- Closes a servo motor's rear. It carries the floating bearing, the encoder and two cable sockets.
- Datum: joint with the housing, z = 0, positive toward the drive end.
- Housing: bore 124 mm, 9 mm deep; O-ring 120 x 2 mm; 3 mm dowel 66.5 mm above the axis.
- Bearing 25 x 52 x 15 mm, z = 2.4 to 17.4, 550 N radially. It slides; a spring fills the 2.4 mm behind it.
- Encoder, 56 mm across: its ring grips a 65 H7 bore at z = -22.5 to -31.
- Sockets, seated 70 mm above the axis: power at z = -26, 19 mm to one side, hole 29 mm, M4 on a 32 mm square; signal at z = -25, 24.5 mm to the other, hole 21 mm, M3 on a 22.6 mm square.
- Lead plugs come through at radius 46 mm, beneath the sockets.
- Cover at z = -57: lip 94.96 x 6 mm, four M4 on a 112 mm circle.
- Four M6 bolts at ±61.5, ±35.5 mm, heads at z = -7.
- One bare earth point; from it, bare joint faces and the screws carry the protective earth on to housing and cover; IP65; 6,000 a year.

So many seats on one piece call for a casting. A380 is die-cast with one slide for the socket pad, then turned from both ends so that bearing, encoder and cover seats run true.

The foot is 4 mm thick and 7 mm under the bolt heads. Behind it stands a barrel 100.6 mm across with slim ears for the cover screws. The bearing bore is 52.02 mm, which lets the outer ring slide under its spring.

The pad is 78 mm wide. Pockets from both ends and a channel between the sockets core its roof, and the channel drains to the rear. A window between radii 41 and 57 mm passes the plugs; its sides lean 3.5° where the die halves shut on each other.

The earth boss has an M4 thread and stays unpainted, as do the joint faces at z = 0 and z = -57, which earth the housing and the cover. Three short fins stand on each side of the barrel.

CAD program (FreeCAD, mm):

```python
"""Rear shield."""

import math
import FreeCAD as App
import Part
from FreeCAD import Vector

FRAME = 140
PANEL, VALLEY_R, EDGE_R = 92, 10, 1
HOUSING_L = 158
CHAMBER_R = 1.5
REGISTER_D, REGISTER_L, REGISTER_PLAY = 124, 8, 0.04
CASE_GROOVE_D = 120.9
CASE_GROOVE_W = 2.8
CASE_GROOVE_AT = 2.4
TIE_X = 61.5
TIE_Y = 35.5
TIE_HOLE = 6.6
TIE_SPOTS = [(sx * TIE_X, sy * TIE_Y) for sx in (-1, 1) for sy in (1, -1)]
DOWEL_D = 3
DOWEL_IN = 6
DOWEL_Y = 66.5
LEAD_IN = 0.5
CHAMFER = (LEAD_IN, LEAD_IN)
COVER_RAMP = (0.55, 1.5)
STOCK = 0.5  # on the faces of castings that are machined
DRAFT, CORE_DRAFT, POCKET_DRAFT, LONG_DRAFT = 1, 2, 3, 0.7
FRONT_T = 17
RING_BORE = 116
RIB_T = 3
M4_CLEAR = 4.5
REAR_X = -FRONT_T - HOUSING_L
FOOT_T, FOOT_LUG_T, FOOT_LUG_FROM = 4, 7, 28
BARREL_D, BARREL_L, BARREL_BORE, BARREL_CORE_DRAFT = 100.6, 57, 94.2, 1.3
EAR_PCD, EAR_D, EAR_BLEND = 112, 8.4, 2  # slim at the end, so that with their draft the ears still cast sound at the foot
EAR_CORE_R, EAR_CORE_D, EAR_CORE_L, EAR_CORES = 52.5, 6, 18, (225, 315)  # the lower ears are cored from the joint face
FINS, FIN_R = ((13, 1.8, 62, 25.5), (0, 5.5, 64, 30), (-13, 3.5, 62, 30)), 0.9  # height, mean thickness, reach, end
PAD_W, PAD_END, PAD_R, PAD_FROM = 78, 46, 2.5, 25
PAD_POCKETS, PAD_POCKET_R = ((-36.8, -3.5, 66.8, 11), (3.5, 12, 66.8, 6.5), (7, 28.5, 66.8, 9.5), (31.5, 36.8, 58.5, 15)), 63.5  # in the joint face
PAD_REAR_POCKETS, PAD_REAR_POCKET_R = ((-36, -13, 66.5, 6.5), (29, 36, 57.5, 7)), 60  # in the rear face
PAD_CORE_D, PAD_CORE_L = 3.2, 7.5  # cored leads for the power socket's screws
CHANNEL_X, CHANNEL_W, CHANNEL_FROM, CHANNEL_DEPTH = -5.6, 9.2, 12.5, 10.5  # cores the pad between the sockets and drains to the rear
WINDOW_W, WINDOW_R, WINDOW_END, WINDOW_CORNER, SHUT_OFF = 72, (41, 57), 42, 3, 3.5  # its sides lean where the die halves shut on each other
REAR_BEARING = (25, 52, 15)
REAR_HUB_D, REAR_HUB_L, REAR_HOLE_D, REAR_RIB_H, REAR_RIBS = 61, 19, 40, 6, (30, 150, 210, 270, 330)
SEAT_D, SEAT_OUTER_D, SEAT_END, SEAT_L = 65, 73, 32, 12  # encoder seat 65 H7
EARTH_R, EARTH_ANGLE, EARTH_TOP, EARTH_BOSS_W = 41.5, 15, 26, 8
COVER_SEAT_D = 95
COVER_LIP_L = 6
EAR_TAP = (4, 0.7, 10.5, 12)
EARTH_TAP = (4, 0.7, 8.5, 10)
DRILL_POINT = 140
POWER = dict(at=(-201, 19), flange=40, flange_top=5.8, screws=32, screw=4, clear=M4_CLEAR, tap=(4, 0.7, 8, 9.5), top=20, axis=40.5,
             hole=29, gasket=(35.6, 29.6), recess=37, spigot=24, bore=16, ring=23, cord=2, ring_at=12, turns=-1)  # M40 x 1.5 power socket
SIGNAL = dict(at=(-200, -24.5), flange=28, flange_top=3.8, screws=22.6, screw=3, clear=3.4, tap=(3, 0.5, 7.5, 9), top=7, axis=24,
              hole=21, gasket=(25.4, 21.4), recess=26.6, spigot=16, bore=12, ring=15.5, cord=1.5, ring_at=2.5, turns=1)  # M23 x 1 signal socket
X_AXIS, Z_AXIS = Vector(1, 0, 0), Vector(0, 0, 1)
XZ = App.Rotation(X_AXIS, 90)
YZ = App.Rotation(Vector(1, 1, 1), 120)


def lean(height, degrees):
    return height * math.tan(math.radians(degrees))


def polar(radius, degrees):
    return radius * math.cos(math.radians(degrees)), radius * math.sin(math.radians(degrees))


def turned(x, y, degrees):
    c, s = polar(1, degrees)
    return x * c - y * s, x * s + y * c


def line(start, end):
    return Part.LineSegment(start, end).toShape()


def arc(centre, start, end):
    """The shorter arc about a centre."""
    way = (start - centre) + (end - centre)
    way.normalize()
    return Part.Arc(start, centre + way * (start - centre).Length, end).toShape()


def outline(points, place=App.Placement()):
    """A wire through (u, v) or (u, v, corner radius)."""
    spots = [place.multVec(Vector(p[0], p[1], 0)) for p in points]
    count = len(points)
    corners = []
    for i, p in enumerate(points):
        if len(p) == 2:
            corners.append((spots[i],))
            continue
        back, on = spots[i - 1] - spots[i], spots[(i + 1) % count] - spots[i]
        half = back.getAngle(on) / 2
        back.normalize()
        on.normalize()
        middle = back + on
        middle.normalize()
        run = p[2] / math.tan(half)
        corners.append((spots[i] + back * run, spots[i] + middle * (p[2] / math.sin(half)), spots[i] + on * run))
    edges = []
    for i, corner in enumerate(corners):
        if len(corner) == 3:
            start, centre, end = corner
            edges.append(arc(centre, start, end))
        edges.append(line(corner[-1], corners[(i + 1) % count][0]))
    return Part.Wire(edges)


def revolved(points):
    """A solid from a half section through (radius, z), revolved about z."""
    face = Part.Face(outline(points, App.Placement(Vector(), XZ)))
    return face.revolve(Vector(), Z_AXIS, 360)


def loft(start, end):
    return Part.makeLoft([start, end], True, True)


def drafted_bar(x, y, length, width, height, draft, place, *radius):
    """A rectangle centred at (x, y) on a plane, extruded with draft."""
    sections = []
    for along in (0, height):
        inset = lean(abs(along), draft)
        u, v = length / 2 - inset, width / 2 - inset
        points = [(x + su * u, y + sv * v, *[r - inset for r in radius]) for su, sv in ((-1, -1), (1, -1), (1, 1), (-1, 1))]
        sections.append(outline(points, place * App.Placement(Vector(0, 0, along), App.Rotation())))
    return loft(*sections)


def drill_tip(d):
    return lean(d / 2, 90 - DRILL_POINT / 2)


def bored(steps, at, rotation=App.Rotation()):
    """A blind hole down from its place: (diameter, depth) steps that end in the drill's point."""
    points, top = [(0, 0)], 0
    for d, depth in steps:
        points += [(d / 2, -top), (d / 2, -depth)]
        top = depth
    hole = revolved(points + [(0, -top - drill_tip(d))])
    return hole.transformed(App.Placement(at, rotation).toMatrix())


def tapped(thread, pitch, thread_depth, drill_depth, at, rotation):
    return bored([(thread, thread_depth), (thread - pitch, drill_depth)], at, rotation)


DOWEL_SEAT = [(DOWEL_D, DOWEL_IN + 0.5), (DOWEL_D - 0.2, DOWEL_IN + 1.5)]


def recessed_square(inset, z):
    """The casing's section: four panels, with the corners recessed for the mounting screws."""
    half, edge = FRAME / 2 - inset, PANEL / 2 - inset
    corner = [(half, edge, EDGE_R - inset), (edge, edge, VALLEY_R + inset), (edge, half, EDGE_R - inset)]
    return outline([(*turned(x, y, 90 * k), r) for k in range(4) for x, y, r in corner], App.Placement(Vector(0, 0, z), App.Rotation()))


def eared_circle(grow, blend, z):
    """The section of the barrel, with four ears for the cover screws."""
    barrel, ear, end = BARREL_D / 2 + grow, EAR_D / 2 + grow, EAR_PCD / 2
    y = ear + blend
    x = math.sqrt((barrel + blend) ** 2 - y ** 2)
    foot_x, foot_y = x * barrel / (barrel + blend), y * barrel / (barrel + blend)

    def at(u, v, angle):
        return Vector(*turned(u, v, angle), z)

    edges = []
    for a in (45, 135, 225, 315):
        edges += [arc(at(x, -y, a), at(foot_x, -foot_y, a), at(x, -ear, a)),
                  line(at(x, -ear, a), at(end, -ear, a)),
                  Part.Arc(at(end, -ear, a), at(end + ear, 0, a), at(end, ear, a)).toShape(),
                  line(at(end, ear, a), at(x, ear, a)),
                  arc(at(x, y, a), at(x, ear, a), at(foot_x, foot_y, a)),
                  arc(Vector(0, 0, z), at(foot_x, foot_y, a), at(foot_x, -foot_y, a + 90))]
    return Part.Wire(edges)


def spigot_cut(reach=90):
    """What the lathe takes from the shield's joint face (z = 0) and its spigot."""
    r, root, end = (REGISTER_D - REGISTER_PLAY) / 2, CASE_GROOVE_D / 2, REGISTER_L
    return revolved([(reach, 0), (r, 0), (r, CASE_GROOVE_AT), (root, CASE_GROOVE_AT), (root, CASE_GROOVE_AT + CASE_GROOVE_W), (r, CASE_GROOVE_AT + CASE_GROOVE_W),
                     (r, end - LEAD_IN), (r - LEAD_IN, end), (RING_BORE / 2 - 1, end), (RING_BORE / 2 - 1, end + 1), (reach, end + 1)])


def seat_cut(d, mouth, floor, ramp=CHAMFER):
    """A bored seat from z = mouth to z = floor, with its lead-in."""
    way, (out, along) = 1 if mouth > floor else -1, ramp
    return revolved([(0, floor), (d / 2, floor), (d / 2, mouth - way * along), (d / 2 + out + out / along, mouth + way), (0, mouth + way)])


def on_pad(socket, dx=0, dy=0):
    """A place on the rear shield's pad, in the shield's frame."""
    return Vector(socket["at"][1] + dy, FRAME / 2, socket["at"][0] + dx - REAR_X)


def screw_spots(socket):
    return [(sx * socket["screws"] / 2, sy * socket["screws"] / 2) for sx in (1, -1) for sy in (1, -1)]


def barrel_room():
    """The room inside the barrel, round the encoder's seat ring and the earth boss."""
    end, ring = -BARREL_L - STOCK, lean(SEAT_END - FOOT_T, BARREL_CORE_DRAFT)
    room = revolved([(0, end), (BARREL_BORE / 2, end), (BARREL_BORE / 2 - lean(-end - FOOT_T, BARREL_CORE_DRAFT), -FOOT_T, 1.5),
                     (SEAT_OUTER_D / 2 + ring, -FOOT_T, 1.5), (SEAT_OUTER_D / 2, -SEAT_END, 1), (SEAT_D / 2 - 0.35, -SEAT_END),
                     (SEAT_D / 2 - 0.35 - ring, -FOOT_T, 1.5), (0, -FOOT_T)])
    boss = drafted_bar(EARTH_R, 0, (BARREL_BORE - SEAT_OUTER_D) / 2 + 2, EARTH_BOSS_W, EARTH_TOP, -BARREL_CORE_DRAFT,
                       App.Placement(Vector(0, 0, -EARTH_TOP), App.Rotation(Z_AXIS, EARTH_ANGLE)))
    return room.cut(boss)


def arc_corner(side, inside, r, radius, way, z):
    """A corner of radius r between x = side and a circle about z: its centre, its end on the side, its end on the circle."""
    x, reach = side + inside * r, radius + way * r
    y = math.sqrt(reach ** 2 - x ** 2)
    return Vector(x, y, z), Vector(side, y, z), Vector(x * radius / reach, y * radius / reach, z)


def lead_window():
    """The way for the leads: through the web and on under the pad."""
    sections = []
    for depth in (0, WINDOW_END + STOCK):
        z = STOCK - depth
        inner, outer = WINDOW_R[0] + lean(depth, DRAFT), WINDOW_R[1] - lean(depth, DRAFT)
        side, r = WINDOW_W / 2 - lean(depth, SHUT_OFF), WINDOW_CORNER - lean(depth, DRAFT)
        c1, side1, round1 = arc_corner(side, -1, r, inner, 1, z)
        c2, side2, round2 = arc_corner(side, -1, r, outer, -1, z)
        c3, side3, round3 = arc_corner(-side, 1, r, outer, -1, z)
        c4, side4, round4 = arc_corner(-side, 1, r, inner, 1, z)
        axis = Vector(0, 0, z)
        sections.append(Part.Wire([arc(c1, round1, side1), line(side1, side2), arc(c2, side2, round2), arc(axis, round2, round3),
                                   arc(c3, round3, side3), line(side3, side4), arc(c4, side4, round4), arc(axis, round4, round1)]))
    return loft(*sections)


def pocket_section(start, end, top, inner, r, z):
    c1, side1, round1 = arc_corner(end, -1, r, inner, 1, z)
    c2, side2, round2 = arc_corner(start, 1, r, inner, 1, z)
    right, right_top = Vector(end, top - r, z), Vector(end - r, top, z)
    left, left_top = Vector(start, top - r, z), Vector(start + r, top, z)
    return Part.Wire([arc(c1, round1, side1), line(side1, right), arc(Vector(end - r, top - r, z), right, right_top), line(right_top, left_top),
                      arc(Vector(start + r, top - r, z), left_top, left), line(left, side2), arc(c2, side2, round2),
                      arc(Vector(0, 0, z), round2, round1)])


def roof_pockets(rows, inner, face, way):
    """Hollows that core the pad's roof from its face at z = face, along way."""
    pockets = []
    for start, end, top, depth in rows:
        inset = lean(depth, POCKET_DRAFT)
        pockets.append(loft(pocket_section(start, end, top, inner, CHAMBER_R, face),
                            pocket_section(start + inset, end - inset, top - inset, inner + inset, CHAMBER_R - inset, face + way * depth)))
    return pockets[0].multiFuse(pockets[1:])


def joint_pockets():
    """The hollows in the rear shield's joint face: in the pad's roof, and along the lower ears."""
    cores = [Part.makeCone(EAR_CORE_D / 2, EAR_CORE_D / 2 - lean(EAR_CORE_L, POCKET_DRAFT), EAR_CORE_L,
                           Vector(*polar(EAR_CORE_R, angle), STOCK), Vector(0, 0, -1)) for angle in EAR_CORES]
    return roof_pockets(PAD_POCKETS, PAD_POCKET_R, STOCK, -1).multiFuse(cores)


def pad_channel():
    length = PAD_END + PAD_R - CHANNEL_FROM
    return drafted_bar(CHANNEL_X, -CHANNEL_FROM - length / 2, CHANNEL_W, length, CHANNEL_DEPTH + STOCK, SHUT_OFF,
                       App.Placement(Vector(0, FRAME / 2 + STOCK, 0), XZ), CHAMBER_R)


def socket_holes():
    stock, inward = Vector(0, STOCK, 0), Vector(0, -1, 0)
    power, signal = [Part.makeCone(socket["hole"] / 2, socket["hole"] / 2 - lean(FRAME / 4, CORE_DRAFT), FRAME / 4, on_pad(socket) + stock, inward)
                     for socket in (POWER, SIGNAL)]
    holes = power.fuse(signal).cut(Part.makeCylinder(WINDOW_R[1] - 4, 2 * BARREL_L, Vector(0, 0, -BARREL_L)))
    return holes.multiFuse([Part.makeCone(PAD_CORE_D / 2, PAD_CORE_D / 2 - lean(PAD_CORE_L, POCKET_DRAFT), PAD_CORE_L, on_pad(POWER, *spot) + stock, inward)
                            for spot in screw_spots(POWER)])


def rear_shield_casting():
    ring, ring_end, hub_end, seat = REGISTER_D / 2 + STOCK, REGISTER_L + STOCK, REAR_HUB_L + STOCK, REAR_BEARING[1] / 2 - 0.3
    barrel, pad = BARREL_L + STOCK - FOOT_T, PAD_W / 2
    foot = loft(recessed_square(0, STOCK), recessed_square(lean(FOOT_LUG_T + STOCK, DRAFT), -FOOT_LUG_T))
    trough = outline([(-FOOT_LUG_FROM - 1, -FOOT_LUG_T - 1), (FOOT_LUG_FROM + 1, -FOOT_LUG_T - 1), (FOOT_LUG_FROM - 1, -FOOT_T, 1.5),
                      (1 - FOOT_LUG_FROM, -FOOT_T, 1.5)], App.Placement(Vector(-FRAME, 0, 0), YZ))
    foot = foot.cut(Part.Face(trough).extrude(Vector(2 * FRAME, 0, 0)))
    grow = lean(barrel, LONG_DRAFT)
    parts = [loft(eared_circle(grow, EAR_BLEND, -FOOT_T), eared_circle(0, EAR_BLEND + grow, -FOOT_T - barrel))]
    # connector pad, and the three fins on each side
    root = pad + lean(PAD_END, LONG_DRAFT)
    pad_end = outline([(-root, STOCK), (-pad, -PAD_END, PAD_R), (pad, -PAD_END, PAD_R), (root, STOCK)], App.Placement(Vector(0, PAD_FROM, 0), XZ))
    parts.append(Part.Face(pad_end).extrude(Vector(0, FRAME / 2 + STOCK - PAD_FROM, 0)))
    for height, thickness, reach, end in FINS:
        parts.append(drafted_bar(0, height, 2 * reach, thickness + lean(end - FOOT_T, DRAFT), FOOT_T - end, DRAFT,
                                 App.Placement(Vector(0, 0, -FOOT_T), App.Rotation()), FIN_R))
    # register ring, bearing hub and its ribs
    parts.append(revolved([(RING_BORE / 2 - lean(REGISTER_L, 3), STOCK), (ring + lean(REGISTER_L, DRAFT), STOCK), (ring, ring_end), (RING_BORE / 2, ring_end)]))
    parts.append(revolved([(0, STOCK), (REAR_HUB_D / 2 + lean(REAR_HUB_L, CORE_DRAFT), STOCK), (REAR_HUB_D / 2, hub_end), (0, hub_end)]))
    for angle in REAR_RIBS:
        parts.append(drafted_bar((REAR_HUB_D + RING_BORE) / 4, 0, (RING_BORE - REAR_HUB_D) / 2 + 2, RIB_T + 0.4, REAR_RIB_H, CORE_DRAFT,
                                 App.Placement(Vector(0, 0, STOCK), App.Rotation(Z_AXIS, angle))))
    casting = foot.multiFuse(parts).removeSplitter()
    casting = casting.cut(revolved([(0, hub_end), (seat, hub_end), (seat - 0.45, STOCK), (REAR_HOLE_D / 2 + 0.3, STOCK), (REAR_HOLE_D / 2, -FOOT_T), (0, -FOOT_T)]))
    for core in (barrel_room(), lead_window(), joint_pockets(), roof_pockets(PAD_REAR_POCKETS, PAD_REAR_POCKET_R, -PAD_END, 1), pad_channel(), socket_holes()):
        casting = casting.cut(core)
    return casting.removeSplitter()


shield = rear_shield_casting()
shield = shield.cut(spigot_cut())
shield = shield.common(Part.makeBox(FRAME + 2, FRAME, BARREL_L + REAR_HUB_L, Vector(-FRAME / 2 - 1, -FRAME / 2, -BARREL_L)))
shield = shield.cut(seat_cut(REAR_BEARING[1] + 0.02, REAR_HUB_L, 0))
shield = shield.cut(seat_cut(COVER_SEAT_D, -BARREL_L, COVER_LIP_L + 1 - BARREL_L, COVER_RAMP))
shield = shield.cut(seat_cut(SEAT_D, -SEAT_END, SEAT_L - SEAT_END))

from_rear, from_pad = App.Rotation(X_AXIS, 180), App.Rotation(X_AXIS, -90)
holes = [Part.makeCylinder(TIE_HOLE / 2, 2 * FRAME, Vector(x, y, -FRAME)) for x, y in TIE_SPOTS]
holes.append(bored(DOWEL_SEAT, Vector(0, DOWEL_Y, 0)))
for angle in (45, 135, 225, 315):
    holes.append(tapped(*EAR_TAP, Vector(*polar(EAR_PCD / 2, angle), -BARREL_L), from_rear))
holes.append(tapped(*EARTH_TAP, Vector(*polar(EARTH_R, EARTH_ANGLE), -EARTH_TOP), from_rear))
for socket in (POWER, SIGNAL):
    for spot in screw_spots(socket):
        holes.append(tapped(*socket["tap"], on_pad(socket, *spot), from_pad))
for hole in holes:
    shield = shield.cut(hole)

result = shield.removeSplitter()
Part.show(result)
```
